A mower's tail rides on two casters, and the stem joins each roller to its swivel. Datum: the ground under the swivel's axis; x along the roller's axle, y backward, z up.

- Swivel sleeve: bore 8.3 mm on the axis, in which the stem slides 10 mm. An M8 lock nut sits above it from z 160 to 169.
- A collar 8.1 mm in bore is welded on from z 97 to 103, under the sleeve.
- Roller: 76 mm across and 58 wide, centred at x 0, y 20, z 38, on two bearings of 8 mm bore. They sit between a welded collar, x 18 to 24, and an M8 lock nut, x -18 to -27.
- Worst load: 120 N upward on the roller, when the tail is dropped.
- Wet grass and soil.
- 300,000 a year.

Sleeve, collars and bearings all take an 8 mm shaft, so one 8 mm rod can be stem, arm and axle at once. Stainless steel 304 stands the wet and can be bent and welded. Threading both ends over 12 mm and bending three times replaces a welded fork.

The stem comes down the swivel's axis, runs sideways at z 84, goes down past the roller at x 41 and returns as its axle at z 38. The bends have a 12 mm radius. At x 41 the last bend ends at x 29, 5 mm clear of the collar, and the first starts at z 96, just under the upper collar. The sideways run passes the roller with about 8 mm to spare.

Dropped on one caster, the arm bends with 120 x 41 = 4,900 N mm. The rod's section modulus is 50 mm³, so that is about 98 MPa, or 106 with the twist from the 20 mm trail: roughly half of the steel's yield.

The part in CadQuery (millimetres):

```python
"""Caster stem."""

import cadquery as cq

ROLLER_R, ROLLER_HALF, TRAIL, STEM_D, STEM_BEND, STEM_SIDE = 38, 29, 20, 8, 12, 41
STEM_RUN_Z = 84
STEM_TOP_Z = 171
STEM_PATH = [(0, 0, STEM_TOP_Z), (0, 0, STEM_RUN_Z), (STEM_SIDE, 0, STEM_RUN_Z), (STEM_SIDE, TRAIL, ROLLER_R), (-ROLLER_HALF, TRAIL, ROLLER_R)]


def make_caster_stem():
    path = cq.Wire.makePolygon([cq.Vector(*p) for p in STEM_PATH]).fillet(STEM_BEND)
    return cq.Workplane("XY", origin=(0, 0, STEM_TOP_Z)).circle(STEM_D / 2).sweep(path)


result = make_caster_stem()
```
